A servo motor stands upright on a robot's turret and swings the whole arm through this pinion. Heights are in mm below the motor's flange.

- Motor shaft: 35 mm across, ends at 79, with an M12 thread in its end and a key 10 wide that stands 3 proud.
- Driven gear: module 2.5, 108 teeth, 160 mm away, teeth from 129 to 157.
- A ball bearing, 60 × 95 × 18, sits in the turret from 82 to 100. It has to keep the tooth force off the motor's shaft.
- Torque 28.4 N·m rated and 71.1 peak, either way, at up to 3,520 rpm.
- It goes in and out together with the motor, and runs in grease.
- 100 a year.

The centre distance leaves no choice of teeth: 2 × 160 / 2.5 − 108 = 20. They are 30 mm wide, 1 mm past the gear at each end. At peak torque they carry 71.1 / 0.025 = 2.8 kN, about 130 MPa at the root over the 28 mm in mesh, which case-hardened 16MnCr5 takes easily.

The teeth lie well beyond the shaft's end, so pinion and extension are one piece. A 60 mm journal takes the bearing between a 66 mm collar and a circlip, and it is ground, as is the motor's seat. This one bearing does not keep all of the tooth force off the motor's shaft: its middle is 52 mm above the middle of the teeth, so at peak 3.0 kN along the line of action leaves about 3.0 × 52 / 91 = 1.7 kN at the motor's flange. At rated torque it is 0.7 kN. No further bearing within these heights cures that. One near the flange has to slide in with the motor, so an H7 seat leaves a 95 mm ring up to 0.05 mm of play, and the motor's own front bearing, which has less and holds the same stiff shaft, takes the load first. One just under the journal, from 102 to 120, still leaves about 3.0 × 32 / 111 = 0.9 kN, and below the teeth there are only 7 mm to the reducer. So the lead engineer has to choose before the pinion is made: either the motor's shaft carries this load, if its maker allows it, or the motor goes up by about 100 mm, to make room for a pinion shaft in two bearings of its own and a flexible coupling. Between journal and teeth the neck is 42 mm, just under the tooth root of 43.75, so the hob can run out.

The upper end is bored 35 mm and slotted for the key. A 43 mm groove at the bottom of that bore lets the slotting tool run out. An M12 screw goes up through the hollow teeth and pulls the pinion on to the shaft.

CAD program (build123d, mm):

```python
"""Swing pinion, upright on the Z axis. The motor's flange lies at z = 430, so what the brief puts at h below it is at z = 430 - h."""

import math
from typing import NamedTuple
from build123d import *

X, Y, Z = Vector(1, 0, 0), Vector(0, 1, 0), Vector(0, 0, 1)
PITCH = {3: 0.5, 4: 0.7, 5: 0.8, 6: 1, 8: 1.25, 10: 1.5, 12: 1.75, 16: 2, 20: 2.5}  # ISO 261 coarse
TAP_DRILL = {3: 2.5, 4: 3.3, 5: 4.2, 6: 5, 8: 6.8, 10: 8.5, 12: 10.2, 16: 14, 20: 17.5}
CLEARANCE = {3: 3.4, 4: 4.5, 5: 5.5, 6: 6.6, 8: 9, 10: 11, 12: 13.5, 16: 17.5, 20: 22}  # ISO 273 medium
COUNTERBORE = {6: 11, 8: 15, 10: 18, 12: 20, 16: 26, 20: 40}
LEAD_IN = 0.5
SEAT_PLAY = 0.02  # added to the bore of a keyed hub


def on(point, way):
    """The plane through a point that looks along way."""
    way = Vector(way)
    return Plane(point, x_dir=Y if abs(way.X) > 0.9 else X, z_dir=way)


def circle_of(centre, way, d, angles):
    """Points on a circle of diameter d: a number of even steps from half a step, or the angles themselves."""
    if isinstance(angles, int):
        angles = [(k + 0.5) * 360 / angles for k in range(angles)]
    plane = on(centre, way)
    return [plane.from_local_coords((d / 2 * math.cos(math.radians(a)), d / 2 * math.sin(math.radians(a)), 0)) for a in angles]


def outline(corners, plane=Plane.XY):
    """A closed sketch through corners (u, v), or (u, v, radius) where it is rounded; a radius shrinks to what its two sides allow."""
    spots, count = [Vector(*c[:2]) for c in corners], len(corners)
    sides = [spots[(k + 1) % count] - spots[k] for k in range(count)]
    halves = [math.radians(sides[k - 1].get_angle(sides[k])) / 2 for k in range(count)]
    wish = [c[2] * math.tan(h) if len(c) > 2 else 0 for c, h in zip(corners, halves)]
    share = [min(1, sides[k].length / (wish[k] + wish[(k + 1) % count] or 1e-9)) for k in range(count)]
    setback = [wish[k] * min(share[k - 1], share[k]) for k in range(count)]
    with BuildSketch(plane) as sketch:
        with BuildLine():
            for k, (spot, side) in enumerate(zip(spots, sides)):
                way, onward = side.normalized(), (k + 1) % count
                if setback[k]:
                    before = sides[k - 1].normalized()
                    TangentArc(spot - before * setback[k], spot + way * setback[k], tangent=before)
                if side.length - setback[k] - setback[onward] > 1e-6:
                    Line(spot + way * setback[k], spots[onward] - way * setback[onward])
        make_face()
    return sketch.sketch


def oblong(u0, u1, v0, v1, radius=0):
    return [(u, v, radius) if radius else (u, v) for u, v in ((u0, v0), (u1, v0), (u1, v1), (u0, v1))]


def prism(corners, plane, height, taper=0, mode=Mode.ADD):
    """Extrudes an outline along its plane's normal, or against it if height is negative."""
    face = outline(corners, plane).face()
    way = plane.z_dir * math.copysign(1, height)
    face = face if face.normal_at().dot(way) > 0 else -face
    extrude(face, abs(height), dir=way, taper=taper, mode=mode)


def turn(profile, plane=Plane.XY, mode=Mode.ADD):
    """Revolves corners (radius, height) about the plane's normal."""
    revolve(outline(profile, Plane(plane.origin, x_dir=plane.x_dir, z_dir=-plane.y_dir)), Axis(plane.origin, plane.z_dir), mode=mode)


def ring(bore, d, z0, z1):
    return [(bore / 2, z0), (d / 2, z0), (d / 2, z1), (bore / 2, z1)]


class Holes(NamedTuple):
    """Drilled holes whose mouths lie at points and open toward way; fit: reamed; sink: a counterbore (d, how far it reaches out)."""

    points: list
    way: Vector
    d: float
    depth: float
    pitch: float = 0
    through: bool = False
    fit: bool = False
    sink: tuple = None

    @property
    def drill(self):
        return (TAP_DRILL[self.d] if self.pitch == PITCH.get(self.d) else round(self.d - self.pitch, 1)) if self.pitch else self.d

    @property
    def drilled(self):
        return self.depth + (0 if self.through else 3 * self.pitch)

    def within(self, place):
        back = place.inverse()
        return self._replace(points=[(back * Pos(p)).position for p in self.points], way=(back * Pos(self.way)).position - back.position)

    def other_hand(self):
        return self._replace(points=[Vector(-p.X, p.Y, p.Z) for p in self.points], way=Vector(-self.way.X, self.way.Y, self.way.Z))

    def from_behind(self):
        return self._replace(points=[p - self.way * self.depth for p in self.points], way=-self.way)

    def threads(self):
        return [{"male": False, "d": self.d, "pitch": self.pitch, "from": p, "to": p - self.way * self.depth} for p in self.points]

    def cut(self):
        with BuildPart(mode=Mode.PRIVATE) as hole:
            steps = [(self.sink[0] / 2, self.sink[1]), (self.sink[0] / 2, 0), (self.d / 2, 0)] if self.sink else [(self.d / 2, 1)]
            steps.append((self.d / 2, -self.depth))
            if self.drilled > self.depth:
                steps += [(self.drill / 2, -self.depth), (self.drill / 2, -self.drilled)]
            turn([(0, steps[0][1]), *steps, (0, steps[-1][1])])
        add([on(p, self.way).location * hole.part.solid() for p in self.points], mode=Mode.SUBTRACT)


class Screws(NamedTuple):
    """A set of screws: their heads bear at seats and look toward way, and they clamp grip."""

    d: int
    length: int
    seats: list
    way: Vector
    grip: float

    def clear(self, sink=0, beyond=1):
        return Holes(self.seats, self.way, CLEARANCE[self.d], self.grip + beyond, through=True, sink=sink and (COUNTERBORE[self.d], sink))

    def tapped(self, through=0):
        mouths = [p - self.way * self.grip for p in self.seats]
        return Holes(mouths, self.way, self.d, through or math.ceil(self.length - self.grip + 2 * PITCH[self.d]), PITCH[self.d], bool(through))

    def below(self, depth):
        """The clearance holes of a further piece in the stack, which begins so far under the heads."""
        return Holes([p - self.way * depth for p in self.seats], self.way, CLEARANCE[self.d], self.grip - depth, through=True)

    def places(self, *frames):
        return [frame * on(p, self.way).location for frame in frames for p in self.seats]

    def washers(self, frame, thick):
        return [place * Pos(0, 0, -thick) for place in self.places(frame)]

    def nuts(self, *frames):
        return [frame * on(p - self.way * self.grip, -self.way).location for frame in frames for p in self.seats]


class Groove(NamedTuple):
    """A circlip or O-ring groove of diameter d in a shaft or bore of diameter land; it runs from a point along way."""

    at: Vector
    way: Vector
    land: float
    d: float
    width: float

    def cut(self):
        near = self.land + math.copysign(1, self.land - self.d)
        turn(ring(min(near, self.d), max(near, self.d), 0, self.width), on(self.at, self.way), Mode.SUBTRACT)


def machine(*features):
    for feature in features:
        feature.cut()


class Turned(NamedTuple):
    """A turned piece along Z: its outer and inner steps (diameter, from, to), every outside corner chamfered."""

    outside: list
    inside: list = []
    edge: float = LEAD_IN

    def contour(self, inner=False):
        steps, out, corners = (self.inside, -1, []) if inner else (self.outside, 1, [])
        for k, (d, z0, z1) in enumerate(steps):
            for z, way, other in ((z0, 1, k - 1), (z1, -1, k + 1)):
                rise = out * (d - steps[other][0]) / 2 if 0 <= other < len(steps) else 9
                c = min(self.edge, rise / 2) if rise > 0.3 else 0
                corners += [(d / 2 - out * c, z), (d / 2, z + way * c)][::way] if c and d else [(d / 2, z)]
        return corners

    def build(self):
        ends = [(0, self.outside[0][1]), (0, self.outside[-1][2])]
        turn([*self.contour(), *reversed(self.contour(True) if self.inside else ends)])


class Servo(NamedTuple):
    """An AC servo with brake and absolute encoder. Its flange lies on z = 0, the shaft points to -z, the sockets to +x."""

    flange: int
    thick: int
    pilot: float
    pilot_h: float
    circle: int
    screw: int
    frame: int  # where the frame ends, then the brake, then the encoder
    brake: int
    length: int
    encoder: int
    shaft: int
    shaft_l: int
    key: tuple  # width, height above the shaft, length

    def screws(self, point, way, length):
        return Screws(self.screw, length, circle_of(Vector(point) + way * self.thick, way, self.circle, 4), way, self.thick)

    @property
    def power_socket(self):
        return Vector(self.flange / 2 + 22, 0, self.frame - 25)

    @property
    def encoder_socket(self):
        return Vector(self.encoder / 2 + 22, 0, (self.brake + self.length) / 2)


MAIN_SERVO = Servo(180, 18, 114.3, 3.2, 200, 12, 150, 196, 240, 104, 35, 79, (10, 3, 56))


def servo_key(m):
    return Key(m.shaft, m.key[0], m.key[1], m.key[2], 0)


class Reducer(NamedTuple):
    """A two-stage cycloidal reducer. Its case bears on z = 0, and its carrier's output face lies at z = out. It has a second seal where no housing shuts its back."""

    pilot: int
    spigot: int
    flange: int
    thick: int
    body: int
    length: int
    carrier: int
    back: int
    out: int
    ratio: float
    back_seal: bool = False

    @property
    def race(self):
        """Side of the square section that each of the two main bearings takes."""
        return min(self.pilot - self.carrier, self.body - self.carrier) / 2 - 3

    @property
    def bearings(self):
        return [self.back + 2 + self.race * self.back_seal, self.length - 2 * self.race - 2]

    @property
    def seals(self):
        """Their lips look toward the grease."""
        return [on(Z * (self.length - 1), -Z).location, *[Pos(0, 0, self.back + 1)] * self.back_seal]


SWING_REDUCER = Reducer(380, 8, 440, 24, 392, 92, 360, -6, 100, 35.6, True)  # size 320, hollow
BEARINGS = {"6001": (12, 28, 8), "6003": (17, 35, 10), "6803": (17, 26, 5), "6005": (25, 47, 12), "6007": (35, 62, 14), "6911": (55, 80, 13), "6912": (60, 85, 13), "6012": (60, 95, 18),
            "6830": (150, 190, 20)}
SHAFT_CLIPS = {12: (11.5, 1, 2.5), 14: (13.4, 1, 2.5), 17: (16.2, 1, 2.3), 20: (19, 1.2, 3), 32: (30.3, 1.5, 3.6), 35: (33, 1.5, 4), 55: (52, 2, 5), 60: (57, 2, 5.8)}  # DIN 471: groove, thickness, rim
CLIP_GROOVE = {1: 1.3, 1.2: 1.3, 1.5: 1.85, 1.75: 1.85, 2: 2.15, 2.5: 3}  # the shop's grooving blades


def shaft_groove(d, point, way=Z):
    return Groove(Vector(point), way, d, SHAFT_CLIPS[d][0], CLIP_GROOVE[SHAFT_CLIPS[d][1]])


class Key(NamedTuple):
    """A DIN 6885 key on the +X side of a shaft along Z: form A has round ends, B square ones."""

    shaft: int
    width: int
    high: int
    length: int
    sunk: float
    z: float = 0
    form: str = "A"

    @property
    def slot(self):
        return self.length + self.width * (self.form == "B")

    @property
    def floor(self):
        return self.shaft / 2 - self.sunk

    @property
    def roof(self):
        return self.floor + self.high + 0.3

    @property
    def place(self):
        return on((self.floor, 0, self.z), X).location

    def cut(self):
        with BuildSketch(Plane(self.place)) as slot:
            SlotOverall(self.slot, self.width, rotation=90)
        extrude(slot.sketch, self.high, mode=Mode.SUBTRACT)

    def broach(self, z0, z1):
        prism(oblong(0, self.roof, -self.width / 2, self.width / 2), Plane.XY.offset(z0), z1 - z0, mode=Mode.SUBTRACT)


PRESSURE_ANGLE = math.radians(20)
BACKLASH = 0.12


def half_tooth(radius, module, teeth):
    """Half the angle that an involute tooth takes at a radius."""
    slope = math.acos(min(1, module * teeth / 2 * math.cos(PRESSURE_ANGLE) / radius))
    return (math.pi * module / 2 - BACKLASH) / (module * teeth) + math.tan(PRESSURE_ANGLE) - PRESSURE_ANGLE - math.tan(slope) + slope


def toothed(flank, teeth, plane):
    """A wheel's outline from three points (radius, half angle) of a flank, root first; a tooth lies on +X."""
    edges, step = [], 2 * math.pi / teeth
    for k in range(teeth):
        rise, fall, onward = ([Vector(r * math.cos(c + s * a), r * math.sin(c + s * a)) for r, a in flank[::-s]] for c, s in ((k * step, -1), (k * step, 1), ((k + 1) * step, -1)))
        edges += [Edge.make_three_point_arc(*rise), Edge.make_line(rise[-1], fall[0]), Edge.make_three_point_arc(*fall), Edge.make_line(fall[-1], onward[0])]
    return plane * Face(Wire(edges))


class Spur(NamedTuple):
    module: float
    teeth: int
    z0: float
    z1: float

    @property
    def tip(self):
        return self.module * (self.teeth + 2)

    def cut(self):
        pitch = self.module * self.teeth / 2
        flank = [(r, half_tooth(r, self.module, self.teeth)) for r in (pitch - 1.25 * self.module, pitch, pitch + self.module + 0.05)]
        plane = Plane.XY.offset(self.z0)
        gaps = Face(plane * Wire.make_circle(self.tip / 2 + 1), [toothed(flank, self.teeth, plane).outer_wire()])
        extrude(gaps, self.z1 - self.z0, dir=Z, mode=Mode.SUBTRACT)


DRUM_H = 165
CARRIER_TOP = DRUM_H + SWING_REDUCER.out
CENTRE_TEETH = Spur(2.5, 108, CARRIER_TOP + 8, CARRIER_TOP + 36)
SWING_TEETH = Spur(2.5, 20, CENTRE_TEETH.z0 - 1, CENTRE_TEETH.z1 + 1)
SWING_MOTOR = Vector(0, CENTRE_TEETH.module * (CENTRE_TEETH.teeth + SWING_TEETH.teeth) / 2, 430)
SHAFT_END = SWING_MOTOR.Z - MAIN_SERVO.shaft_l
(JOURNAL_D, JOURNAL_SEAT, JOURNAL_L), JOURNAL = BEARINGS["6012"], SWING_TEETH.z1 + 28
JOURNAL_TOP = JOURNAL + JOURNAL_L
JOURNAL_GROOVE = shaft_groove(JOURNAL_D, Z * JOURNAL, -Z)
SWING_PINION_BLANK = Turned([(SWING_TEETH.tip, SWING_TEETH.z0, SWING_TEETH.z1), (42, SWING_TEETH.z1, JOURNAL - 5), (JOURNAL_D, JOURNAL - 5, JOURNAL_TOP), (66, JOURNAL_TOP, SHAFT_END + 54)],
                            [(20, SWING_TEETH.z0, SHAFT_END - 20), (13.5, SHAFT_END - 20, SHAFT_END), (MAIN_SERVO.shaft + SEAT_PLAY, SHAFT_END, SHAFT_END + 54)])
CHIP_ROOM = Groove(Z * SHAFT_END, Z, MAIN_SERVO.shaft, 43, 5)

with BuildPart() as pinion:
    SWING_PINION_BLANK.build()
    machine(SWING_TEETH, CHIP_ROOM, JOURNAL_GROOVE)
    servo_key(MAIN_SERVO).broach(*SWING_PINION_BLANK.inside[-1][1:])

result = pinion.part
```
